- Top of a brushless motor's turning bell: it joins shaft, magnet ring and propeller.
- Datum: the motor's foot, z up.
- Shaft: 1.5 mm, pressed in from below until its collar stops at z 10.6; knurled from z 10.9 to 13.2. It runs on to z 17.2 and centres the propeller.
- Steel ring: 13 mm bore, 14.2 mm outside, top edge at z 11.6.
- Twelve magnets, 0.8 mm thick and 24° wide, are bonded in the ring with their tops at z 10.6. They must be evenly spaced.
- Fixed coils below reach z 10.9, within 10.2 mm diameter; their iron core, 11 mm across, reaches z 10.1.
- The propeller's 9.5 mm hub sits at z 13.5 on two M2 screws 5 mm apart, which enter 2 mm. Under the hub, 2.6 mm from the axis and square to the screws, a moulding stub may stand out on either side.
- 12.7 mN m, 1.8 N upward, 45,000 rpm; the coils need air.
- Yearly need: 1,200.

Run-out matters most at 45,000 rpm, so the shaft bore and the ring's spigot are turned in one chucking, from light aluminium 6061-T6.

The spigot is 12.96 mm across, a bonding fit in the 13 mm ring. Around the shaft a 2.8 mm boss lengthens the shaft's seat to 2.9 mm. The top is 2 mm thick, as deep as the propeller screws enter, and its underside clears the coils by 0.6 mm.

Twelve teeth, 0.6 mm high, stand on the spigot's rim. The notches between them are 24.5° wide, so each magnet has half a degree of play and no spacing jig is needed.

Two 2 mm holes beside the threads swallow the stub whichever way round the propeller goes, so its hub sits flat. Four curved vents, 1.7 mm wide, let air through; the hub covers about half their width. The outer top edge is rounded at 1 mm.

The model, in build123d:

```python
"""Bell cap."""

from functools import cache
from math import cos, radians, sin
from build123d import *

M2 = 2
EDGE_BREAK = 0.3
SEAM = 0.2  # the groove where two shells meet
MOTOR_D, MOTOR_H = 14.2, 13.5
BOND = 0.02
RING_Z, RING_H, RING_BORE = 3.4, 8.2, 13
POLES = 12
MAGNET_ARC = 24
CAP_Z, CAP_R, CAP_SPIGOT, CAP_ROOM_D, CAP_WEB, CAP_HUB_D = RING_Z + RING_H, 1, 1, 11.4, 2, 2.8
COMB_H, COMB_PLAY = 0.6, 0.5  # twelve teeth on the cap's spigot space the magnets; their play in degrees
CAP_SEAT = CAP_Z - CAP_SPIGOT  # where the magnets and the shaft's collar stop
VENTS, VENT_AT, VENT_W, VENT_ARC = 4, 4.8, 1.7, 44
SHAFT_D = 1.5
PROP_SCREWS = 5
GATE_AT, GATE_ROOM_D = 2.6, 2  # the gate's stub under the hub sinks into one of two holes in the bell cap, either way round


def polar(centre, length, angle):
    return centre[0] + length * cos(radians(angle)), centre[1] + length * sin(radians(angle))


def turned(*points):
    """The half section (radius, z) of a turned piece."""
    with BuildSketch(Plane.XZ) as section:
        Polygon(*points, align=None)
    return section.sketch


@cache
def make_bell_cap():
    spigot, web, comb = RING_BORE / 2 - BOND, MOTOR_H - CAP_WEB, CAP_SEAT - COMB_H
    with BuildPart() as cap:
        revolve(turned((SHAFT_D / 2, CAP_SEAT), (CAP_HUB_D / 2, CAP_SEAT), (CAP_HUB_D / 2, web), (CAP_ROOM_D / 2, web), (CAP_ROOM_D / 2, comb),
                       (spigot - EDGE_BREAK, comb), (spigot, comb + EDGE_BREAK), (spigot, CAP_Z), (MOTOR_D / 2 - SEAM, CAP_Z), (MOTOR_D / 2, CAP_Z + SEAM),
                       (MOTOR_D / 2, MOTOR_H), (SHAFT_D / 2, MOTOR_H)))
        fillet(cap.edges().group_by(Axis.Z)[-1].sort_by(SortBy.LENGTH)[-1], CAP_R)
        with BuildSketch(Plane.XY.offset(CAP_SEAT)):  # a notch for each magnet
            with PolarLocations(0, POLES):
                half = (MAGNET_ARC + COMB_PLAY) / 2
                Polygon(*[polar((0, 0), r, s * half) for r, s in ((CAP_HUB_D, -1), (MOTOR_D, -1), (MOTOR_D, 1), (CAP_HUB_D, 1))], align=None)
        extrude(amount=-COMB_H, mode=Mode.SUBTRACT)
        with PolarLocations(PROP_SCREWS / 2, 2):
            Hole(M2 / 2)
        with PolarLocations(GATE_AT, 2, 90):
            Hole(GATE_ROOM_D / 2)
        with BuildSketch():
            with PolarLocations(0, VENTS, 45):
                SlotArc(Edge.make_circle(VENT_AT, start_angle=-VENT_ARC / 2, end_angle=VENT_ARC / 2), VENT_W)
        extrude(amount=MOTOR_H, mode=Mode.SUBTRACT)
    return cap.part


result = make_bell_cap()
```
